Lower part of a mower's floating shell, which senses bumps. Datum: the ground under the rear axle's middle; x forward, z up, millimetres.

1. It rests on four 12 mm balls at (316, ±54, 185) and (0, ±124, 205). Rubber sockets, 18 across, reach 4.5 above their centres.
2. A cover's tongues, 10 x 2, come down at (380, ±95, 156), (305, ±163, 131), (210, ±153, 187), (152, ±141, 203), (110, ±138, 212), (34, ±139, 222), (-60, ±122, 226).
3. A trim ring's bosses land at about (290, ±66, 200), (194, ±128, 211), (65, ±126, 225), (-82, ±57, 233).
4. A rear panel hangs at (-114, ±35) and (-106, ±95), z 199.
5. Wheels: 210 across, y 154 to 192. In front, casters swivel about (315, ±116) and sweep a radius of 73, up to z 96. A console, y ±55, stands up through it.
6. A charging probe, 36 wide, enters in front at z 95 to 106.
7. It floats 5 sideways; 9 kg hits at 0.37 m/s.
8. Sun, rain; 30,000 yearly.

A hit at full speed is only 0.5 x 9 x 0.37² = 0.6 J, but sun and rain last for years. I mould the skirt in ASA with a 3 mm wall.

Four tubes hang from the deck and grip the rubber sockets. Above each socket four ribs form a hard seat for the ball, so a person leaning on the shell doesn't crush the rubber.

The deck has pockets with level floors wherever the cover and the ring land, because its own surface is curved. Slots in these floors pass the cover's tongues, and plain holes take the ring's screws. The deck is open in the middle for the console.

Ribs every 30 mm stiffen the lower band, where the bumps arrive. The charging opening is 96 x 44 mm, far wider than the probe, so the shell can float sideways without touching it. Arches leave the wheels free. The casters swing inside the lower band, about 6 mm clear of its ribs, and the float takes 5 of these.

The model, in FreeCAD:

```python
"""Skirt."""

import math

import FreeCAD as App
import Part
from FreeCAD import Vector


def oblong(u0, u1, v0, v1, radius=0):
    """The corners of a rectangle, each with its radius."""
    return [(u0, v0, radius), (u1, v0, radius), (u1, v1, radius), (u0, v1, radius)]


WALL = 3
DECK = 7.5  # the skirt's deck lies this far under the top cover's face
HEM_Z = 43  # the skirt's lower edge
DOME = [(-140, 140, 241, 227, 2.6, 150), (-90, 143, 248, 229, 2.6, 152), (-36, 149, 250, 228, 2.6, 157), (10, 153, 250, 225, 2.6, 162),
        (57, 157, 248, 219, 2.7, 167), (116, 161, 244, 206, 2.9, 172), (178, 168, 238, 182, 3.1, 182), (222, 174, 232, 155, 3.2, 187),
        (256, 182, 225, 125, 3.1, 189), (292, 190, 216, 100, 2.9, 193), (326, 185, 205, 100, 2.8, 188), (356, 174, 193, 100, 2.8, 177),
        (380, 160, 181, 100, 2.8, 163), (400, 143, 170, 100, 2.8, 146), (430, 112, 153, 100, 2.8, 115)]
DECK_SHOULDER = [(-140, 22), (60, 20), (220, 0), (440, 0)]  # x, how much lower the deck's widest line lies
HEM = [(425, 0), (424, 40), (420, 80), (411, 112), (398, 141), (381, 167), (360, 187), (334, 200), (297, 206), (258, 206), (208, 202), (164, 196), (112, 186)]  # x, y
WAIST = [(408, 0), (405, 50), (397, 92), (382, 130), (358, 168), (300, 215), (100, 225), (-30, 185), (-78, 140), (-100, 105), (-109, 55), (-111, 0)]  # bounds the deck at nose and tail
BUMPER = [(-1.5, 30, 0), (4.5, 86, 24), (27, 100, 7), (44, 128, 0), (56, 30, 0)]  # inset from the hem, z, radius
NOSE_X = 292  # where the nose band ends at the side
BROW = [(0, 142, 10), (75, 140, 9), (115, 135, 8), (150, 127, 6), (180, 119, 4), (215, 112, 3), (245, 108, 2), (320, 105, 2)]  # length along the hem from the middle, top of the nose band, rise of its ledge
ARCH = [(107.5, 20), (105.2, 60), (102.6, 97), (99, 128), (89, 157), (73, 180), (51, 197), (28, 206), (1, 210), (-23, 207), (-45, 201), (-64, 198), (-90, 199), (-150, 206)]  # x, z
FENDER = [(130, 203.5, 25), (126, 202.5, 70), (121, 201.5, 115), (109, 200.5, 157), (88, 200, 188), (55, 199, 213), (15, 198.5, 225), (-25, 196, 227), (-62, 187, 227),
          (-89, 165, 228), (-108, 135, 230), (-121, 95, 232), (-127, 50, 234), (-129, 0, 234)]  # the fender's outer edge, from its foot to the middle of the tail
FENDER_SECTION = [(0, 38, 5, 14, 14, 0), (80, 37, 6, 14, 16, 0.4), (160, 41, 5, 15, 14, 0.8), (220, 43, 4, 20, 8, 1.2), (280, 42, 3, 30, 0, 1.5), (380, 32, 2, 28, -1, 3), (560, 24, 1, 26, -1, 5)]
FENDER_R = 6
WELL = [(305, 0), (299, 52), (281, 96), (247, 123), (190, 134), (110, 134), (20, 128), (-36, 121), (-72, 100), (-88, 55), (-92, 0)]  # x, y: the top cover's opening
WELL_FOOT = [(268, 0), (263, 36), (247, 68), (220, 84), (175, 88), (105, 88), (25, 87), (-18, 84), (-43, 70), (-52, 38), (-54, 0)]  # the surround's opening
DECK_LEDGE = 15  # how far the deck reaches in under the surround
SURROUND_SCREWS = [1.35, 3.9, 5.5, 8.9]  # places along the well, counted in its points
TABS = [(380, 95, 156), (305, 163, 131), (210, 153, 187), (152, 141, 203), (110, 138, 212), (34, 139, 222), (-60, 122, 226)]  # x, y and seat of the top cover's tabs
TAB_W, TAB_T = 10, 2
HEM_RIBS = range(15, 430, 30)  # lengths along the hem
DECK_RIBS = [(78, (334, 188), (411, 132)), (126, (322, 182), (405, 118))]  # under the nose: y, and both ends of the lower edge
PORT_X, PORT_Z, PORT_W, PORT_H, PORT_R, PORT_DEEP, PORT_LEAN = 418.5, 113, 96, 44, 15, 19, 3.5  # charging opening
PANEL = [(66, -131.5, 0.5), (98, -136, 2), (101, -135, 2), (103, -131.5, 0), (119, -133, 0), (122, -130.5, 0), (150, -130.5, 0), (153, -133.5, 0), (200, -131, 0)]  # z, tail, swell at the sides
PANEL_END = -69
PANEL_SCREWS = [(-114, 35), (-106, 95)]
POSTS = [(316, 54, 143), (0, 124, 163)]  # x, y and height of the lower ball; each on both sides
POST_L = 42
BALL_D = 12
SOCKET_D = 18
SOCKET_H = 9
BALL_SEAT = BALL_D + 0.04  # hard seats above the balls carry what presses on the shell
PILOT = 2.8
SMALL_CLEAR = 3.3


def frame(origin, x_dir, z_dir):
    """The placement of a plane with this origin, x direction and normal."""
    return App.Placement(origin, App.Rotation(x_dir, z_dir.cross(x_dir), z_dir, "ZXY"))


def raised(on, z):
    """A plane moved along its normal."""
    return on * App.Placement(Vector(0, 0, z), App.Rotation())


XY = App.Placement()
XZ = frame(Vector(0, 0, 0), Vector(1, 0, 0), Vector(0, -1, 0))
YZ = frame(Vector(0, 0, 0), Vector(0, 1, 0), Vector(1, 0, 0))


def passed(run, x):
    """How many values of a rising run do not lie beyond x."""
    return sum(1 for value in run if value <= x)


def totals(lengths):
    """The running totals of lengths, from 0."""
    run = [0.0]
    for length in lengths:
        run.append(run[-1] + length)
    return run


def eased(table, x):
    """The row of a table at x, on curves that pass through its rows and never overshoot them."""
    k = min(max(passed([row[0] for row in table], x) - 1, 0), len(table) - 2)
    rate = lambda i: [(v - u) / (table[i + 1][0] - table[i][0]) for u, v in zip(table[i], table[i + 1])]
    slope = lambda i: [2 * p * q / (p + q) if p * q > 0 else 0 for p, q in zip(rate(max(i - 1, 0)), rate(min(i, len(table) - 2)))]
    h = table[k + 1][0] - table[k][0]
    t = (x - table[k][0]) / h
    return [(1 + 2 * t) * (1 - t) ** 2 * a + t * (1 - t) ** 2 * h * p + t * t * (3 - 2 * t) * b + t * t * (t - 1) * h * q
            for a, b, p, q in zip(table[k], table[k + 1], slope(k), slope(k + 1))][1:]


def steps(a, b, count):
    return [a + (b - a) * k / (count - 1) for k in range(count)]


def both_sides(half):
    """A half outline (x, y, ...) and its mirror image, as one run of points."""
    other = [(p[0], -p[1], *p[2:]) for p in reversed(half) if p[1]]
    return other + list(half)


def inset_polygon(corners, inset):
    """Corners (u, v, radius) of a polygon, moved inward; outer radii shrink and inner ones grow."""
    points = [Vector(c[0], c[1], 0) for c in corners]
    turn = math.copysign(1, sum(a.cross(b).z for a, b in zip(points, points[1:] + points[:1])))
    moved = []
    for a, b, c, corner in zip(points[-1:] + points[:-1], points, points[1:] + points[:1], corners):
        into, out = (b - a).normalize(), (c - b).normalize()
        n1, n2 = Vector(-into.y, into.x, 0) * turn, Vector(-out.y, out.x, 0) * turn
        spot = b + (n1 + n2) * (inset / (1 + n1.dot(n2)))
        radius = corner[2] if len(corner) > 2 else 0
        moved.append((spot.x, spot.y, radius and max(radius - math.copysign(1, into.cross(out).z * turn) * inset, 0.3)))
    return moved


def lines_and_arcs(corners, inset=0.0, on=XY):
    """The edges of a closed polygon through corners (u, v, radius), in order."""
    corners = inset_polygon(corners, inset)
    points, ends = [Vector(c[0], c[1], 0) for c in corners], []
    for a, b, c, corner in zip(points[-1:] + points[:-1], points, points[1:] + points[:1], corners):
        back, ahead = (a - b).normalize(), (c - b).normalize()
        half = back.getAngle(ahead) / 2
        reach = corner[2] / math.tan(half)
        ends.append((b + back * reach, b + (back + ahead).normalize() * (corner[2] / math.sin(half) - corner[2]), b + ahead * reach) if corner[2] else (b, b, b))
    edges = []
    for arc, following in zip(ends, ends[1:] + ends[:1]):
        if (arc[0] - arc[2]).Length > 1e-6:
            edges.append(Part.Arc(*[on.multVec(p) for p in arc]).toShape())
        edges.append(Part.makeLine(on.multVec(arc[2]), on.multVec(following[0])))
    return edges


def outline(corners, inset=0.0, on=XY):
    return Part.Wire(lines_and_arcs(corners, inset, on))


def drafted(corners, root, tip, draft, inset=0.0, on=XY):
    """An outline extruded from the level root to the level tip, narrowing by the draft angle."""
    taper = abs(tip - root) * math.tan(math.radians(draft))
    return Part.makeLoft([outline(corners, inset, raised(on, root)), outline(corners, inset + taper, raised(on, tip))], True, True)


def peg(at, d, root, tip, draft):
    """A round boss or core pin, d across at the level root."""
    base = Vector(at[0], at[1], root)
    if not draft:
        return Part.makeCylinder(d / 2, tip - root, base)
    return Part.makeCone(d / 2, d / 2 - (tip - root) * math.tan(math.radians(draft)), tip - root, base)


def rib(a, b, root, tip, thick, draft):
    """A straight rib from a to b, thick at the level root."""
    a, b = Vector(a[0], a[1], 0), Vector(b[0], b[1], 0)
    along = (b - a).normalize()
    side = Vector(-along.y, along.x, 0) * (thick / 2)
    return drafted([(p.x, p.y) for p in (a - side, b - side, b + side, a + side)], root, tip, draft)


def brick(x0, x1, y0, y1, z0, z1):
    return Part.makeBox(abs(x1 - x0), abs(y1 - y0), abs(z1 - z0), Vector(min(x0, x1), min(y0, y1), min(z0, z1)))


def spline(points, even=False):
    """A spline through points; even: its parameter grows by 1 from point to point, not by their distance."""
    line = Part.BSplineCurve()
    if even:
        line.interpolate(Points=points, Parameters=[float(k) for k in range(len(points))])
    else:
        line.interpolate(points)
    return line


def clamped(points, run, start, end):
    """A spline through points at the parameters run, with these derivatives at its ends."""
    h = [0.0, *(b - a for a, b in zip(run, run[1:])), 0.0]
    last = len(points) - 1
    poles, carry = [points[0] + start * (h[1] / 3)], [0.0]
    for i in range(1, last):
        span = h[i] + h[i + 1]
        before = h[i + 1] ** 2 / (span * (h[i - 1] + span))
        after = h[i] ** 2 / (span * (span + h[i + 2]))
        pivot = 1 - before - after - before * carry[-1]
        poles.append((points[i] - poles[-1] * before) * (1 / pivot))
        carry.append(after / pivot)
    poles.append(points[-1] - end * (h[last] / 3))
    for i in range(last - 1, 0, -1):
        poles[i] = poles[i] - poles[i + 1] * carry[i]
    line = Part.BSplineCurve()
    line.buildFromPolesMultsKnots([points[0], *poles, points[-1]], [4] + [1] * (last - 1) + [4], run, False, 3)
    return line


def shut(line, *corners):
    """A curve closed to a wire by straight lines through corners."""
    points = [line.EndPoint, *corners, line.StartPoint]
    return Part.Wire([line.toShape(), *(Part.makeLine(a, b) for a, b in zip(points, points[1:]))])


def loft(sections):
    """A smooth solid through sections."""
    return Part.makeLoft(sections, True, False, False, 8)


def smooth(corners, inset, on, count=17):
    """The same polygon as outline() gives, but one spline from its first corner to the last but one; the last corner stays sharp."""
    edges = lines_and_arcs(corners, inset)[:-2]
    run = totals(e.Length + (9 * e.Length / e.Curve.Radius if isinstance(e.Curve, Part.Circle) else 0) for e in edges)  # points crowd in the bends
    points = []
    for s in steps(0, run[-1], count):
        i = min(passed(run, s), len(edges)) - 1
        first, last = edges[i].FirstParameter, edges[i].LastParameter
        points.append(on.multVec(edges[i].valueAt(first + (last - first) * (s - run[i]) / (run[i + 1] - run[i]))))
    corner = inset_polygon(corners, inset)[-1]
    return shut(spline(points, even=True), on.multVec(Vector(corner[0], corner[1], 0)))


def oval_side(half, inset=0.0, z=0.0):
    """The left half of a smooth, symmetric outline, from front to rear."""
    points = [Vector(x, y, 0) for x, y in half]
    run = totals((b - a).Length for a, b in zip(points, points[1:]))
    ends = Vector(0, 1, 0), Vector(0, -1, 0)
    line = clamped(points, run, *ends)
    moved = [p + Vector(0, 0, 1).cross(line.getD1(t)[1].normalize()) * inset + Vector(0, 0, z) for p, t in zip(points, run)]
    return clamped(moved, run, *ends)


def oval_point(half, u):
    """The place on it at point number u, which may lie between two points."""
    run = totals(math.dist(a, b) for a, b in zip(half, half[1:]))
    return oval_side(half).value(eased(list(enumerate(run)), u)[0])


def oval(half, inset, root, tip, draft):
    """That outline, extruded with draft."""
    taper = abs(tip - root) * math.tan(math.radians(draft))
    sides = [oval_side(half, inset, root).toShape(), oval_side(half, inset + taper, tip).toShape()]
    return Part.makeLoft([Part.Wire([side, side.mirror(Vector(0, 0, 0), Vector(0, 1, 0))]) for side in sides], True, True)


def across(wire):
    """A side profile drawn in the middle plane, extruded through the whole width."""
    return Part.Face(wire.translated(Vector(0, -300, 0))).extrude(Vector(0, 600, 0))


def dome_points(x):
    """The left half of the dome's section at x, from the crown down to the widest line; the deck's shoulders are rounder."""
    half, crown, mid, n, _ = eased(DOME, x)
    mid -= eased(DECK_SHOULDER, x)[0]
    fine = [Vector(x, half * math.sin(t) ** (2 / n), mid + (crown - mid) * max(math.cos(t), 0) ** (2 / n)) for t in steps(0, math.pi / 2, 400)]
    ways = [b - a for a, b in zip(fine, fine[1:])]
    bends = [0] + [math.degrees(a.getAngle(b)) for a, b in zip(ways, ways[1:])]
    run = totals(way.Length + 1.2 * bend for way, bend in zip(ways, bends))  # points crowd where the section turns
    spots = [(min(passed(run, s), 399) - 1, s) for s in steps(0, run[-1], 15)]
    return [fine[i] + ways[i] * ((s - run[i]) / (run[i + 1] - run[i])) for i, s in spots]


def dome_z(x, y):
    """The height of the top cover's face."""
    half, crown, mid, n, _ = eased(DOME, x)
    return mid + (crown - mid) * (1 - abs(y / half) ** n) ** (1 / n)


def dome_section(x, depth):
    here, behind, ahead = (dome_points(x + dx) for dx in (0, -6, 6))
    foot = Vector(x, eased(DOME, x)[4], 20)
    lean = (foot - here[-1]).normalize()
    ways = [Vector(0, 1, 0), *((c - a).normalize() for a, c in zip(here, here[2:])), lean]
    moved = []
    for point, way, a, b in zip(here, ways, behind, ahead):
        out = Vector(0, -way.z, way.y)
        moved.append(point - out * (depth * math.hypot(1, (b - a).dot(out) / 12)))
    foot = foot + Vector(0, moved[-1].y - here[-1].y, 0)
    step = (moved[-1] - moved[-2]).Length
    rest = (foot - moved[-1]).Length
    shares = [step / rest * k + (1 - 7 * step / rest) * (k * (k - 1) / 42) ** 1.4 for k in range(1, 8)]
    left = moved + [moved[-1] + (foot - moved[-1]) * share for share in shares]
    points = [Vector(p.x, -p.y, p.z) for p in left[:0:-1]] + left
    return shut(spline(points, even=True))


def dome(depth):
    """All that lies more than depth under the top cover's face; its flanks run down to the hem."""
    return loft([dome_section(x, depth) for x in steps(-130, 424, 30)])


hem = spline([Vector(x, y, 0) for x, y in both_sides(HEM)])
hem_length = hem.length()


def on_hem(length):
    """The upright plane across the hem, so far along it from the middle of the nose; its x points inward."""
    spot, way = hem.getD1(hem.parameterAtDistance(hem_length / 2 + length))
    inward = Vector(0, 0, 1).cross(way).normalize()
    return frame(spot, inward, inward.cross(Vector(0, 0, 1)))


def bumper(wall):
    """The low band round the hem, with its shoulder."""
    return loft([smooth(BUMPER, wall, on_hem(s)) for s in steps(-hem_length / 2, hem_length / 2, 33)])


def nose(wall):
    """The band between the bumper and the top cover's lip."""
    sections = []
    for s in steps(-315, 315, 27):
        top, rise = eased(BROW, abs(s))
        sections.append(smooth([(6, 66, 0), (9.5, top, 7), (18, top + rise, 12), (52, top + 1.2 * rise + 3, 0), (52, 66, 0)], wall, on_hem(s), 15))
    facets = [(NOSE_X - 27, -165), (NOSE_X + 8, -212), (440, -212), (440, 212), (NOSE_X + 8, 212), (NOSE_X - 27, 165)]
    return loft(sections).common(drafted(facets, 60, 180, 2, wall))


def fender(wall):
    """The band round each wheel, which runs on round the tail."""
    left = [Vector(*p) for p in FENDER]
    path = spline(left + [Vector(p.x, -p.y, p.z) for p in left[-2::-1]])
    path_length = path.length()
    sections = []
    for t in steps(0, 1, 49):
        reach, rise, cove, climb, lean = eased(FENDER_SECTION, min(t, 1 - t) * path_length)
        spot, way = path.getD1(path.parameterAtDistance(t * path_length))
        way.normalize()
        inward = Vector(0, 0, 1).cross(way) if spot.x < 0 else Vector(0, -math.copysign(1, spot.y), 0)
        inward = (inward - way * inward.dot(way)).normalize()
        profile = [(-lean, -42, 0), (0, 0, FENDER_R), (reach, rise, 7), (reach + cove, rise + climb, 0), (reach + cove + 6, -42, 0)]
        sections.append(smooth(profile, wall, frame(spot, inward, way), 17))
    return loft(sections)


def skirt_body(wall):
    """The skirt's outside for wall = 0, and the room in it for its wall."""
    body = dome(DECK + wall).common(oval(WAIST, wall - 6, 0, 260, 2))
    return body.fuse(bumper(wall)).fuse(nose(wall)).fuse(fender(wall))


def under_hem():
    """All that lies under the skirt's lower edge: hem, raised nose, wheel arch and tail."""
    arch = spline([Vector(x, 0, z) for x, z in ARCH])
    under = across(shut(arch, Vector(-200, 0, 208), Vector(-200, 0, 0), Vector(ARCH[0][0], 0, 0)))
    under = under.fuse(across(outline([(90, 0), (480, 0), (480, 52), (388, 51, 6), (376, HEM_Z, 6), (108.5, HEM_Z, 3), (104.5, 50), (90, 50)], on=XZ)))
    return under.fuse(drafted([(-84, 45), (84, 45), (72, 57), (-72, 57)], 395, 480, 0, on=YZ))


def pairs(places):
    """Each place on the left, and its twin on the right."""
    return [(p[0], side * p[1], *p[2:]) for p in places for side in (1, -1)]


def surround_screws():
    spots = []
    for u in SURROUND_SCREWS:
        outer, inner = (oval_point(half, u) for half in (WELL, WELL_FOOT))
        spots.append(outer + (inner - outer).normalize() * 5.5)
    return pairs([(round(p.x), round(p.y), round(dome_z(p.x, p.y)) - 15) for p in spots])


def deck_pockets(grow):
    """Pockets in the deck, whose level floors seat the top cover's tabs and the surround's bosses."""
    octagon = lambda x, y, a, b, cut: [(x + u, y + v) for u, v in both_sides([(a, b - cut), (a - cut, b), (cut - a, b), (-a, b - cut)])]
    return [*(drafted(octagon(x, y, 10, 4.5, 1.2), z - grow, z + 50, -1.5, -grow) for x, y, z in pairs(TABS)),
            *(drafted(octagon(x, y, 4, 4, 1.8), z - grow, z + 22, -1.5, -0.7 * grow) for x, y, z in surround_screws())]


def port(grow, front=0.0, deep=PORT_DEEP, draft=6):
    lean = math.radians(PORT_LEAN)
    mouth = frame(Vector(PORT_X, 0, PORT_Z), Vector(0, 1, 0), Vector(math.cos(lean), 0, math.sin(lean)))
    return drafted(oblong(-PORT_W / 2, PORT_W / 2, -PORT_H / 2, PORT_H / 2, PORT_R), front, -deep, draft, -grow - front * math.tan(math.radians(draft)), mouth)


def hem_ribs():
    ribs = []
    for k, length in enumerate(HEM_RIBS):
        deep, top = (10, 94) if length < 60 else (14, 150) if length < 290 else (24, 102) if k % 2 == 0 else (8, 92)  # each runs out in the wall above it
        for side in (1, -1):
            on = on_hem(side * length)
            flat = frame(on.Base, on.Rotation.multVec(Vector(1, 0, 0)), Vector(0, 0, 1))
            low = 59 if length < 90 else 53 if length < 190 else HEM_Z + 2
            half = 0.55 + (top - low) / 105
            ribs.append(Part.makeLoft([outline(oblong(-3, 4.2, -0.55, 0.55), on=raised(flat, low)), outline(oblong(-3, deep + 2, -half, half), on=raised(flat, top))], True, True))
    return ribs


def deck_ribs():
    def section(y, ends, rise, half):
        points = [Vector(x, y + way * half, z + rise) for way in (1, -1) for x, z in ends[::way]]
        return Part.makePolygon(points + points[:1])

    return [Part.makeLoft([section(side * y, ends, 0, 0.7), section(side * y, ends, 50, 1.25)], True, True) for y, *ends in DECK_RIBS for side in (1, -1)]


def hanging_bosses():
    """Tubes for the four sockets and bosses for the rear panel, which hang from the deck."""
    bosses = []
    for x, y, z in pairs(POSTS):
        seat = z + POST_L + SOCKET_H / 2
        tube = peg((x, y), SOCKET_D + 4.4, seat - SOCKET_H - 1, 250, -0.7)
        tube = tube.cut(peg((x, y), SOCKET_D - 0.06, seat - SOCKET_H - 1, 250, 0.6))
        tube = tube.fuse([rib((x + 2 * math.cos(a), y + 2 * math.sin(a)), (x + 10 * math.cos(a), y + 10 * math.sin(a)), seat, 250, 1.2, -0.6) for a in steps(0.8, 0.8 + 1.5 * math.pi, 4)])
        bosses.append(tube.cut(Part.makeSphere(BALL_SEAT / 2, Vector(x, y, z + POST_L))))
    for at in pairs(PANEL_SCREWS):
        boss = peg(at, 7, PANEL[-1][0] - 2, 250, -0.7).cut(panel_trim())
        boss = boss.fuse(rib((at[0] + 2.5, at[1]), (at[0] + 12, at[1]), PANEL[-1][0] + 3, 250, 1.4, -0.6))
        bosses.append(boss.cut(peg(at, PILOT + 0.1, PANEL[-1][0] - 2, PANEL[-1][0] + 24, 0.6)))
    return bosses


def skirt_outside():
    """The solid skirt, with the pockets and openings that are formed from above."""
    body = skirt_body(0).cut(under_hem())
    body = body.cut([oval(WELL, DECK_LEDGE, 190, 270, -1), *deck_pockets(0)])
    body = body.cut([brick(x - TAB_W / 2 - 0.3, x + TAB_W / 2 + 0.3, y - TAB_T / 2 - 0.3, y + TAB_T / 2 + 0.3, z - 4, z + 1) for x, y, z in pairs(TABS)])
    return body.cut([peg((x, y), SMALL_CLEAR, z - 4, z + 1, 0) for x, y, z in surround_screws()])


def skirt_room():
    return skirt_body(WALL).cut([*deck_pockets(WALL), *hem_ribs(), *deck_ribs()])


def skirt_fittings():
    limit = dome(DECK + WALL / 2).fuse([brick(-125, -85, -105, 105, 190, 231.5), *(brick(-14, 14, side * 128, side * 139, 190, 228.5) for side in (1, -1))])
    return [boss.common(limit) for boss in hanging_bosses()]  # they end inside the wall


def panel_trim():
    """The panel's upper and lower edges lean 3 degrees for a mould that opens to the rear."""
    return drafted(oblong(-200, 200, PANEL[0][0] + 3.5, PANEL[-1][0] - 3.5), PANEL_END, -200, -3, on=YZ)


skirt = skirt_outside().cut(skirt_room())
skirt = skirt.fuse([*skirt_fittings(), port(3.5, -1), port(3.1, 0, 5.2, -5)])
skirt = skirt.cut(port(0, 3, PORT_DEEP + 3))

result = skirt.removeSplitter()
Part.show(result)
```
